- The part closes the back of a toy robot's hollow head, for good.
- Datum: middle of the head, on the seam; x across, z up.
- Head front: moulded in ABS. Its rim is a rounded box, 19.6 mm wide and 16.5 mm high, with a 1.5 mm wall. Two holes, 1.7 mm across and 2.8 mm deep, lie at x ±4.3, z 3.2.
- Ears: half discs, 8.4 mm across and centred at z 0, stand out to x ±11.8 on the front and must be completed. A slot 1.3 mm wide runs across the middle of each, down to x ±11.
- Side grooves: 0.5 mm wide and 0.3 mm deep on the front, they cross the seam at x ±7.4 on top and at z −5.1 on the sides.
- Crown channel: 4.2 mm wide and 0.3 mm deep on the front, it runs into the seam on top, centred on x 0.
- Neck: a round column on the front half, 8.6 mm across, centred on the seam. It enters the head from below and ends at z −6.9.
- A child may pull the head with 70 N. No gap may invite a fingernail.
- 50,000 a year, for indoor play.

A permanent joint with no visible fastener points to a solvent bond, so the shell is ABS, injection moulded and parted at the seam.

The rim matches the front's outline, except at the crown channel, with a 1.5 mm wall. That leaves roughly 80 mm² of bond once the neck's notch is taken out, so a straight 70 N pull gives about 0.9 MPa; the bond still has to be tested. Two 1.5 mm pins on slim posts enter the front's holes and keep the rims in line while the solvent sets.

The notch is 8.7 mm across, which leaves 0.05 mm a side for the bond round the neck. The back is about 9 mm deep and rounded, with no corner to catch except at the crown. There the front's channel stops at the seam and leaves the back's rim 0.3 mm proud over a width of 4.2 mm, a ledge that invites a fingernail. The back must carry the channel on, as wide and as deep; 1.2 mm of wall remains under it. Each ear's other half is moulded on, and shallow grooves outline the side panels.

CAD program (FreeCAD, mm):

```python
"""Head back."""

import math
import FreeCAD as App
import Part
from FreeCAD import Vector

WALL = 1.5
DRAFT = 1.0
RELIEF = 0.4  # the grooves are three quarters of this deep; also the corner radius of the ear slots
PAST = 0.8  # the middle of a half shell's oval lies this far past its seam, which gives it draft
FAR = 60  # through all
PIN_D = 1.5
PIN_L = 2.5
PIN_POST_D = 2.4
LEAD = 0.3  # lead-in chamfers
LINE_W = 0.5  # seam-like lines and notches
HEAD_HALF_W = 9.8
HEAD_HALF_H = 8.25
HEAD_BACK = 9
HEAD_FULL = 3.3
EAR_R, EAR_X, EAR_ROOT_X, EAR_DOME, EAR_EDGE_R = 4.2, 11.8, 8.8, 1.6, 0.8
EAR_SLOT_W, EAR_SLOT_X = 1.3, 11
TEMPLE_GROOVE = [(7.4, 9), (7.4, -3.8), (8.6, -5.1), (11, -5.1)]
NECK_D = 8.6
HEAD_PINS = (4.3, 3.2)
NECK_TOP = -6.9
GLUE_PLAY = 0.1


def sin(degrees):
    return math.sin(math.radians(degrees))


def cos(degrees):
    return math.cos(math.radians(degrees))


def oval(place, a, b, fullness):
    """A section with half width a and half height b. Fullness 2 is an ellipse, 4 nearly square."""
    points = []
    for turn in range(90, 450, 15):
        reach = (abs(cos(turn)) ** fullness + abs(sin(turn)) ** fullness) ** (-1 / fullness)
        points.append(Vector(-a * reach * cos(turn), -place, -b * reach * sin(turn)))
    curve = Part.BSplineCurve()
    curve.interpolate(Points=points, PeriodicFlag=True, Parameters=[float(i) for i in range(25)])
    return Part.Wire([curve.toShape()])


def even(rows, count):
    """Rows at even steps, on curves that pass through the given ones without overshoot."""
    steps = [math.hypot(b[0] - a[0], max(abs(v - u) for u, v in zip(a[1:], b[1:]))) for a, b in zip(rows, rows[1:])]
    rates = [[(v - u) / h for u, v in zip(a, b)] for a, b, h in zip(rows, rows[1:], steps)]
    slopes = [rates[0], *([2 * p * q / (p + q) if p * q > 0 else 0 for p, q in zip(a, b)] for a, b in zip(rates, rates[1:])), rates[-1]]
    for i in range(count):
        s, k = i * sum(steps) / (count - 1), 0
        while k < len(steps) - 1 and s > steps[k]:
            s, k = s - steps[k], k + 1
        t, h = s / steps[k], steps[k]
        yield [(1 + 2 * t) * (1 - t) ** 2 * a + t * (1 - t) ** 2 * h * p + t * t * (3 - 2 * t) * b + t * t * (t - 1) * h * q
               for a, b, p, q in zip(rows[k], rows[k + 1], slopes[k], slopes[k + 1])]


def stripe(points, width, y):
    """A narrow band along a line of points."""
    line = Part.makePolygon([Vector(x, y, z) for x, z in points])
    return Part.Face(line.makeOffset2D(width / 2).Wires[0])


def pin(x, z):
    """A locating pin with a lead-in."""
    r = PIN_D / 2
    way = Vector(0, 1, 0)
    shank = Part.makeCylinder(r, PIN_L, Vector(x, -LEAD, z), way)
    tip = Part.makeCone(r, r - LEAD, LEAD, Vector(x, PIN_L - LEAD, z), way)
    return shank.fuse(tip)


def head_body(length, inset=0):
    """Half of the head, facing -y: a rounded box that ends in a small flat."""
    a, b, c = HEAD_HALF_W - inset, HEAD_HALF_H - inset, length - inset + PAST
    rows = []
    for turn in (-6, 0, 10, 20, 30, 40, 50, 60, 70, 78):
        r = (abs(cos(turn)) ** HEAD_FULL + abs(sin(turn)) ** HEAD_FULL) ** (-1 / HEAD_FULL)
        k = r * cos(turn) * (1 + 0.01 * (1 - turn / 10) * (turn < 10))
        rows.append((c * r * sin(turn) - PAST, a * k, b * k))
    sections = [oval(*row, HEAD_FULL) for row in even(rows, 2 * len(rows))]
    return Part.makeLoft(sections, True, False, False, 8)


def ear():
    """A domed disc with a slot across it."""
    rim_x = EAR_X - EAR_DOME
    dome_r = (EAR_R ** 2 + EAR_DOME ** 2) / (2 * EAR_DOME)
    half = math.asin(EAR_R / dome_r) / 2
    tip, rim = Vector(EAR_X, 0, 0), Vector(rim_x, EAR_R, 0)
    middle = Vector(EAR_X - dome_r + dome_r * math.cos(half), dome_r * math.sin(half), 0)
    outline = Part.makePolygon([tip, Vector(EAR_ROOT_X, 0, 0), Vector(EAR_ROOT_X, EAR_R, 0), rim])
    dome = Part.Arc(rim, middle, tip).toShape()
    profile = Part.Face(Part.Wire(outline.Edges + [dome]))
    solid = profile.revolve(Vector(0, 0, 0), Vector(1, 0, 0), 360)
    edges = [e for e in solid.Edges if all(abs(v.X - rim_x) < 1e-4 for v in e.Vertexes)]
    solid = solid.makeFillet(EAR_EDGE_R, edges)

    slot = Part.makeBox(EAR_R, 2 * (EAR_R + 1), EAR_SLOT_W, Vector(EAR_SLOT_X, -EAR_R - 1, -EAR_SLOT_W / 2))
    slot = slot.makeFillet(RELIEF, [e for e in slot.Edges if e.BoundBox.YLength > EAR_R])
    return solid.cut(slot)


def head_skin():
    groove = stripe(TEMPLE_GROOVE, LINE_W, 2 * PAST).extrude(Vector(0, -FAR, 0))
    keep = head_body(HEAD_BACK, RELIEF * 0.75)
    right_ear = ear()
    skin = head_body(HEAD_BACK)
    for tool in (groove, groove.mirror(Vector(0, 0, 0), Vector(1, 0, 0))):
        skin = skin.cut(tool.cut(keep))
    for solid in (right_ear, right_ear.mirror(Vector(0, 0, 0), Vector(1, 0, 0))):
        skin = skin.fuse(solid)
    return skin.common(Part.makeBox(2 * FAR, FAR, 2 * FAR, Vector(-FAR, -FAR, -FAR)))


def head_room():
    """The inside of a head shell, less the pin bosses."""
    room = head_body(HEAD_BACK, WALL)
    r, length = PIN_POST_D / 2, FAR / 4
    for x in (-HEAD_PINS[0], HEAD_PINS[0]):
        post = Part.makeCone(r, r + length * math.tan(math.radians(DRAFT / 2)), length,
                             Vector(x, 1, HEAD_PINS[1]), Vector(0, -1, 0))
        room = room.cut(post)
    return room


def make_head_back():
    part = head_skin().cut(head_room())
    # it is bonded round the neck
    neck = Part.makeCylinder((NECK_D + GLUE_PLAY) / 2, 4 * WALL, Vector(0, 0, NECK_TOP - 2 * WALL))
    neck.rotate(Vector(0, 0, 0), Vector(0, 0, 1), 90)
    part = part.cut(neck)
    for x in (-HEAD_PINS[0], HEAD_PINS[0]):
        part = part.fuse(pin(x, HEAD_PINS[1]))
    return part.removeSplitter()


result = make_head_back()
Part.show(result)
```
